A grinding head rests in a hollow cradle of 190 mm radius and is clamped at any tilt by two of these, each pulling 12 kN from a T-slot that runs round the cradle. The slot has an 11 mm throat, lips 7 mm thick whose undersides lie at 197 mm radius, and a head room 19 mm wide and 8 mm deep; 39 mm above the lips' underside a 2 mm washer and an M10 dome nut with 12 mm of thread sit on the head's casting, over an 11 mm hole. The part mustn't turn when the nut is tightened, and at 15° of tilt it must meet 5 mm pins that cross the slot at 201 mm radius, 19.1° from the middle. 400 are needed a year.

A flat head under curved lips would touch only along a line, so its shoulders are milled hollow to 197 mm radius. They bear on about 130 mm², or 90 MPa at 12 kN. Between them a strip 10.5 mm wide is left, which stands in the 11 mm throat.

The head is 24 mm across with two flats of 18 mm. The flats slide in the 19 mm room, and the round ends are too wide to turn in it. Those ends also set the tilt: the pins lie 14.5 mm from the bolt's middle at full tilt, which is 12 + 2.5.

The shank is 50 mm long. It stands 9 mm above the washer, inside the dome nut's 12 mm, so the nut clamps before it bottoms.

12 kN on an M10's 58 mm² is 207 MPa. C45, hardened and tempered, carries that with room; the bolt is turned from bar, milled and blackened.

The model, in FreeCAD:

```python
"""Tilt bolt. Its shoulders are hollowed to the curve of the cradle's lips."""

import FreeCAD as App
import Part
from FreeCAD import Vector

TEE_LIP = 7
BOLT_HEAD_D, BOLT_HEAD_H, BOLT_FLATS, BOLT_NECK = 24, 7.5, 18, (10.5, 0.5)
BOLT_THREADS = {"dog": (28, 53), "swivel": (35, 60), "head": (18, 40), "tilt": (30, 50)}  # from under the head to the tip
TILT_R = 190
SIDES = (-1, 1)


def turned(profile):
    """Revolves a profile of (radius, z) about z."""
    points = [Vector(0, radius, z) for radius, z in profile]
    face = Part.Face(Part.makePolygon(points + points[:1]))
    return face.revolve(Vector(0, 0, 0), Vector(0, 0, 1), 360)


def flats(piece, width, along):
    """Two flats on a round piece, facing +y and -y."""
    start, end = along
    for y in (-width, width / 2):
        piece = piece.cut(Part.makeBox(2 * width, width / 2, end - start, Vector(-width, y, start)))
    return piece


def solid(profile):
    """A profile of (radius, z), closed along the axis."""
    return [(0, profile[0][1]), *profile, (0, profile[-1][1])]


def clamp_bolt(use, rise=0):
    """M10; the flats of its head lie along x, and keep it from turning in its T-slot; z = 0 is the face under the lips."""
    head_r, tip = BOLT_HEAD_D / 2, BOLT_THREADS[use][1]
    bolt = turned(solid([
        (head_r - 1.5, -BOLT_HEAD_H),
        (head_r, -BOLT_HEAD_H + 1.5),
        (head_r, rise),
        (5, rise),
        (5, tip - 1),
        (4, tip),
    ]))
    return flats(bolt, BOLT_FLATS, (-BOLT_HEAD_H, rise))


(width, rise), r = BOLT_NECK, TILT_R + TEE_LIP
bolt = clamp_bolt("tilt", rise)
for s in SIDES:
    bolt = bolt.cut(Part.makeCylinder(r, BOLT_FLATS - width / 2, Vector(0, s * width / 2, r), Vector(0, s, 0)))

result = bolt.removeSplitter()
Part.show(result)
```
